When a toy car falls off a table, its two AAA cells must stay in their tray. This part hangs from the lid above them and blocks their way out.
- Cells: 10.3 mm across, side by side, centres 5.35 mm either side of the middle, 11.5 g each. Their tops lie 12.4 mm below the lid's underside.
- Mounting: a through slot 5.2 × 3.2 mm, on the middle line, in a 6 mm thick block glued under the lid. The lid closes the slot's top.
- The lid slides lengthwise over the cells, so the part must not touch them in normal use; a gap of up to 1 mm is allowed.
- Shock: take 200 times the cells' weight, 45 N upward, or half of that on one cell alone.
- The tunnel round it is 24 mm wide.
- Dry rooms; 20,000 a year.

A flat T does this job, so I laser-cut it from 3 mm plywood, which suits the 3.2 mm slot with room for glue.

The stem is 5 mm wide and goes up through the block until its end meets the lid. The shoulders sit 6.3 mm down, 0.3 mm clear of the 6 mm block, so the stem's end always seats first. The shock then passes straight into the lid: 45 N on the chamfered end, 3.8 × 3 mm, is 4 MPa. If one cell strikes alone, 22.5 N at 5.35 mm bends the stem with 120 N·mm, about 10 MPa, which plywood bears.

The crossbar is 15 mm wide, so it reaches 2 mm past the top line of each cell and stays well inside the tunnel. Its foot is 11.8 mm below the lid, which leaves 0.6 mm over the cells. Its corners are rounded to 1 mm.

CAD program (build123d, mm):

```python
"""Cell keeper. Hangs across both cells and keeps them in their bay while the lid is down. Its tab ends on the lid, at y = 0."""

from build123d import *

PLY = 3
TAB_LEAD = 0.6
TAB_END_PLAY = 0.3
TRACK_Z, TRACK_HEIGHT = 24, 3.4
LID_Z = TRACK_Z + (TRACK_HEIGHT - PLY) / 2
STRIKER_Z = LID_Z - 2 * PLY
KEEPER_WIDTH = 15
KEEPER_TAB = 5
KEEPER_GAP = 0.6
CELL_D = 10.3
HOLDER_FLOOR = 1.2
CRADLE_HEIGHT = 0.3
CELL_Z = HOLDER_FLOOR + CRADLE_HEIGHT + CELL_D / 2


def panel(x0, x1, y0, y1, rear=0, front=0):
    """A rectangle between the given lines, its corners rounded at the rear (x0) and front (x1) end."""
    with BuildSketch() as sketch:
        with Locations(((x0 + x1) / 2, (y0 + y1) / 2)):
            Rectangle(x1 - x0, y1 - y0)
        for end, radius in ((0, rear), (-1, front)):
            if radius:
                fillet(sketch.vertices().group_by(Axis.X)[end], radius)
    return sketch.sketch


shoulder, foot = LID_Z - STRIKER_Z + TAB_END_PLAY, LID_Z - CELL_Z - CELL_D / 2 - KEEPER_GAP
with BuildPart() as keeper:
    with BuildSketch() as outline:
        Rectangle(KEEPER_TAB, foot, align=(Align.CENTER, Align.MAX))
        chamfer(outline.vertices().group_by(Axis.Y)[-1], TAB_LEAD)
        add(panel(-KEEPER_WIDTH / 2, KEEPER_WIDTH / 2, -foot, -shoulder, 1, 1))
    extrude(amount=PLY)

result = keeper.part
```
